A spring balancer on a robot's shoulder hangs between two of these pins, one in each of two iron castings. From the machined face of the casting, the middle of the balancer's ball stands 35 mm out; the ball has a 40 mm bore and is 28 mm wide, and there are 90 mm of iron behind the face. The pull is square to the pin, varies between 22 and 41 kN and never turns into a push. One of the castings swings with the robot's arm, so there the pull's line turns by up to 155° round the pin. The balancer must come off for service, and 300 pins are needed a year.

This is a short cantilever, and in the casting that swings its bending nearly reverses. At the casting's face the moment is 41 kN × 35 mm = 1,435 N m. A shank of 52 mm bends there by about 105 MPa. Even fully reversed, that stays under the 140 MPa or so that hardened and tempered 42CrMo4 endures at the edge of a press fit. The shank goes 58 mm into the iron and is 0.06 mm oversize for a press fit.

A collar of 68 mm lies on the face and fixes the depth. A 46 mm step then brings the ball to its place, and the ball sits on a ground 39.98 mm journal. The journal ends 0.5 mm short of the ball, so a washer on the end clamps the ball and not the pin. A 14 mm hole right through takes one M12 screw, which holds ball, pin and casting together. The pin is turned in two chuckings, then its seats are ground.

At its three inside corners the pin bends by about 105, 100 and 93 MPa, and if they were sharp, the reversed bending would start cracks there. So they have radii: 0.8 mm where the shank meets the collar, 2 mm where the 46 mm step leaves it, and 0.5 mm where the journal meets the step. The 1 mm chamfer of the casting's bore clears the first, and the chamfer of the ball's bore the last. These two lie beside ground seats, so the wheel's corner is dressed to their radius and leaves no ridge.

CAD program (CadQuery, mm):

```python
"""Pivot pin."""

import cadquery as cq

HEAVY_PRESS = 0.06

ROD_END_BORE, ROD_END_WIDE = 40, 28
BALANCER_Y = 275
PIN_SEAT, PIN_SHANK, PIN_DEEP, PIN_M, KEEPER = 240, 52, 58, 12, (46, 6)
PIN_END = BALANCER_Y - PIN_SEAT + ROD_END_WIDE / 2
PIN_RADII = 0.8, 2, 0.5  # under the collar, on it, and behind the ball; the chamfers of the casting's and the ball's bores clear the first and last

end = PIN_END - 0.5
lead = 0.5
collar = 12
shoulder = PIN_END - ROD_END_WIDE

# radii of the steps, from the bottom up, and of the bore
shank_r = (PIN_SHANK + HEAVY_PRESS) / 2
collar_r = (PIN_SHANK + 16) / 2
keeper_r = KEEPER[0] / 2
ball_r = (ROD_END_BORE - 0.02) / 2
bore_r = (PIN_M + 2) / 2
under, on, behind = PIN_RADII

result = (
    cq.Workplane("XZ")
    .moveTo(bore_r + lead, -PIN_DEEP)
    # shank
    .lineTo(shank_r - lead, -PIN_DEEP)
    .lineTo(shank_r, -PIN_DEEP + lead)
    .lineTo(shank_r, -under)
    .tangentArcPoint((under, under))
    # collar
    .lineTo(collar_r - lead, 0)
    .lineTo(collar_r, lead)
    .lineTo(collar_r, collar - lead)
    .lineTo(collar_r - lead, collar)
    .lineTo(keeper_r + on, collar)
    .tangentArcPoint((-on, on))
    # keeper's seat
    .lineTo(keeper_r, shoulder - lead)
    .lineTo(keeper_r - lead, shoulder)
    .lineTo(ball_r + behind, shoulder)
    .tangentArcPoint((-behind, behind))
    # ball's seat
    .lineTo(ball_r, end - lead)
    .lineTo(ball_r - lead, end)
    # bore
    .lineTo(bore_r + lead, end)
    .lineTo(bore_r, end - lead)
    .lineTo(bore_r, -PIN_DEEP + lead)
    .close()
    .revolve(360, (0, 0, 0), (0, 1, 0))
)
```
